- Job: close the gap between the star-shaped iron base of a treatment cart and the cabinet above it, so that oil and dirt wipe off.
- Datum: underside of the cabinet's floor plate, at the centre; x across, y along.
- Base: its flat top is 45 mm below the datum. Its legs fall by 15° beyond 280 mm, measured along the 45° diagonals. Outline corners at (105, 288), (236, 398), (272, 362), (168, 170), mirrored to all four quarters.
- Four bosses at x ±70, y −172 and +120: shoulders 31 mm across, 1.95 mm below the datum, with 20 mm necks up to the floor plate.
- The floor plate has air slots in a field 152 × 64 mm at the centre; they must stay open below.
- At the foot, the cabinet's sides stand at x ±138 and its back at y +217. At the front (−y) its underside curls up from y −222, on a 55 mm radius.
- Load: wiping and knocks from shoes. The cabinet's weight goes through the necks.
- 200 a year, indoors, flame-retardant.

The cover is a large thin skin that carries nothing, so I vacuum-form it from flame-retardant ABS. At 200 a year one forming mould is enough.

All its walls lean inward toward the top, which lets the sheet leave the mould. The top is 280 mm wide, so it reaches just past the cabinet's sides. The wall is 1.9 mm: laid on the boss shoulders with 0.05 mm of glue, it ends level with the necks. By itself that leaves nothing for a thick sheet: formed sheet varies by some 0.1 mm, and at 2.0 mm the floor plate would stand on plastic, 0.1 mm above the iron. So a face 40 mm across is routed round each neck hole, from above, down to 1.7 mm of sheet. It lies 0.2 mm below the tops of the necks and reaches 4.5 mm past the shoulders. Farther out nothing backs the sheet, and a thick one bends down by its 0.1 mm; so the floor plate stands on iron.

Four 21 mm holes clear the 20 mm necks. A window of 180 × 240 mm leaves the floor plate's slots open, and keeps 15.5 mm of sheet between itself and each pair of holes.

The lower rim is routed to the same arch as the base and stops 1.5 mm above it. The shoulders alone therefore set the height, and small errors in the casting don't lift the cover.

CAD program (build123d, mm):

```python
"""Base cover. z counts from the ground: the brief's datum lies at z = 245. The front is -y."""

import math
from build123d import *

STAR = [(105, 288, 60), (236, 398, 20), (272, 362, 20), (168, 170, 200)]  # one leg: x, y, corner radius
BASE_TOP = 200
LEG_ROOT, LEG_DROOP = 280, 15  # where, along the diagonal, the legs begin to fall, and how steeply
BOSSES = [(x, y) for x in (-70, 70) for y in (-172, 120)]
BOSS_NECK = 20
COVER_WALL, COVER_SKIRT, COVER_GAP = 1.9, 150, 1.5
COVER_TOP = [(100, 0, 100), (126, 2, 10), (138, 14, 10), (140, 75, 200)]  # x, set back from the end, radius
COVER_FRONT, COVER_BACK = 238, 224
COVER_WINDOW = (180, 240)
COVER_FACE_D, COVER_FACE_WALL = 40, 1.7  # the face routed round each neck hole, and the sheet left under it
FLOOR_Z = 245


def tan(degrees):
    return math.tan(math.radians(degrees))


def rim(corners):
    """A closed wire through corners (x, y, z, radius as seen from above)."""
    points, arcs = [Vector(c[:3]) for c in corners], []
    for k, p in enumerate(points):
        legs = [q - p for q in (points[k - 1], points[(k + 1) % len(points)])]
        flat = [Vector(v.X, v.Y) for v in legs]
        half = math.radians(180 - flat[0].get_angle(flat[1])) / 2
        a, b = (p + v * (corners[k][3] * math.tan(half) / f.length) for v, f in zip(legs, flat))
        arcs.append(Edge.make_bezier(a, p, b, weights=[1, math.cos(half), 1]))
    return Wire([e for a, b in zip(arcs, arcs[1:] + arcs[:1]) for e in (a, Edge.make_line(a @ 1, b @ 0))])


def inset(corners, by, least=3):
    """Anticlockwise corners (x, y, radius), moved in by one distance, or by one for each side after a corner."""
    by, out = by if isinstance(by, list) else [by] * len(corners), []
    for k, (x, y, r) in enumerate(corners):
        u, v = (Vector(x, y) - Vector(corners[k - 1][:2])).normalized(), (Vector(corners[(k + 1) % len(corners)][:2]) - Vector(x, y)).normalized()
        turn = u.cross(v).Z
        p = Vector(x, y) + (v * by[k - 1] - u * by[k]) / turn
        out.append((p.X, p.Y, max(r - math.copysign(1, turn) * min(by[k - 1], by[k], key=abs), least)))
    return out


def level(corners, z):
    return [(x, y, z, r) for x, y, r in corners]


def faceted(*rings):
    return Solid.make_loft([rim(ring) for ring in rings], ruled=True)


def four_ways(front, back):
    """An anticlockwise ring from the right-hand corners at the front and at the back."""
    right = [(x, -y, r) for x, y, r in front] + back[::-1]
    return right + [(-x, y, r) for x, y, r in right[::-1]]


def star(by):
    return inset(four_ways(STAR, STAR), by)


def arch(x, y, top):
    """Height of the arched surface that is level at top between the legs."""
    return top - max((abs(x) + abs(y)) / math.sqrt(2) - LEG_ROOT, 0) * tan(LEG_DROOP)


def under_arch(top, drop=100):
    with BuildPart() as room:
        for z, half in ((top - drop, LEG_ROOT + drop / tan(LEG_DROOP)), (top, LEG_ROOT)):
            with BuildSketch(Plane.XY.offset(z)):
                Rectangle(2 * half, 2 * half, rotation=45)
        loft(ruled=True)
    return room.part


def cover_body(wall=0.0, below=0.0):
    edge = lambda by, over: [(x, y, arch(px, py, BASE_TOP + over), r) for (x, y, r), (px, py, _) in zip(star(by), star(0))]
    top = four_ways(*([(x, end - back, r) for x, back, r in COVER_TOP] for end in (COVER_FRONT, COVER_BACK)))
    return faceted(level(star(0.95 * wall), COVER_SKIRT - below), edge(3.3 + 0.95 * wall, 11 - 0.5 * wall), edge(9 + 0.8 * wall, 20 - 0.78 * wall), level(inset(top, wall / 2), FLOOR_Z - wall))


def cover_window(by=0):
    with BuildSketch() as window:
        with Locations((0, sum(y for _, y in BOSSES) / 4)):
            RectangleRounded(*[side - 2 * by for side in COVER_WINDOW], 15 - by)
    return window.sketch


with BuildPart() as cover:
    add(cover_body())
    add(cover_body(COVER_WALL), mode=Mode.SUBTRACT)
    add(under_arch(BASE_TOP + COVER_GAP), mode=Mode.SUBTRACT)
    with BuildSketch(Plane.XY.offset(FLOOR_Z)):
        add(cover_window())
        with Locations(*BOSSES):
            Circle(BOSS_NECK / 2 + 0.5)
    extrude(amount=-2 * COVER_WALL, mode=Mode.SUBTRACT)
    with Locations(*[(x, y, FLOOR_Z - COVER_WALL + COVER_FACE_WALL) for x, y in BOSSES]):  # so a thick sheet can't lift the floor plate off the necks
        Cylinder(COVER_FACE_D / 2, COVER_WALL, align=(Align.CENTER, Align.CENTER, Align.MIN), mode=Mode.SUBTRACT)

result = cover.part
```
